- Joins the top of a post to the sensor head of a driverless truck. One stands on each side, mirrored.
- Datum: the post's centre; x forward, y outward.
- Post: box section, 100 mm along x, 50 mm along y, 3 mm wall. A 6 mm gusset meets the part's underside from x = 50 to 85, at y = 0.
- The head's floor lies on top, 6 mm above the post. M8 screws pass through it at x = -106, -2 and 102, all at y = 51.
- A lamp hangs underneath at x = -92, y = 3, on two M6 screws 36 mm apart along x. Its lead rises through a 16 mm grommet hole between them.
- The head's cables come up inside the post.
- Load: half of a 30 kg head, with 3 g jolts.
- Room: y = 130 at most.
- 300 a year.

All the joints lie in one plane, so a flat plate does the job. It is S235, laser-cut to 240 x 100 mm from 6 mm sheet, which fills the given height, and it is welded to post and gusset.

A jolt puts 441 N on the screws, 26 mm outside the post's outer wall. That is 11.5 N m. The wall holds the plate over 100 mm of its length, so the stress there is about 19 MPa, far below the 235 MPa at which S235 yields. The plate reaches 14 mm past the screw line, enough to seat the M8 nuts.

The cable window is 84 x 34 mm with 8 mm corners. It is smaller than the post's inside, so the post's whole wall lands on steel, and the cables still have a wide way through.

The screw holes are 9 and 6.6 mm for clearance. Every hole is plain and goes right through, so the same part, turned over, fits the other side.

CAD program (CadQuery, mm):

```python
"""Post flange, drawn in the truck's coordinates: the post's centre is at x = 320, y = 415, and its top at z = 0."""

import cadquery as cq

HALF = 390
GROMMET_D = 16
POST_X = 320
POST = (100, 50)
POST_Z1 = 1840
POST_Y = HALF + POST[1] / 2
HEAD_X0 = 198
FLOOR_Z = 1846
FLANGE_Y = 480
FLANGE_X1 = 438
HEAD_BOLTS = [(x, 466) for x in (214, 318, 422)]
SIDE_LIGHT = (228, 418)
LIGHT_PITCH = 36

plate = (
    cq.Workplane("XY", origin=(HEAD_X0, HALF - 10, 0))
    .rect(FLANGE_X1 - HEAD_X0, FLANGE_Y - (HALF - 10), centered=False)
    .extrude(FLOOR_Z - POST_Z1)
    .edges("|Z")
    .fillet(6)
)

window = (
    cq.Workplane("XY", origin=(POST_X, POST_Y, 0))
    .rect(84, 34)
    .extrude(10, both=True)
    .edges("|Z")
    .fillet(8)
)

result = (
    plate.cut(window)
    .faces(">Z")
    .workplane(origin=(0, 0, 0))
    .pushPoints(HEAD_BOLTS)
    .hole(9)
    .pushPoints([(SIDE_LIGHT[0] + i * LIGHT_PITCH / 2, SIDE_LIGHT[1]) for i in (1, -1)])
    .hole(6.6)
    .pushPoints([SIDE_LIGHT])
    .hole(GROMMET_D)
)
```
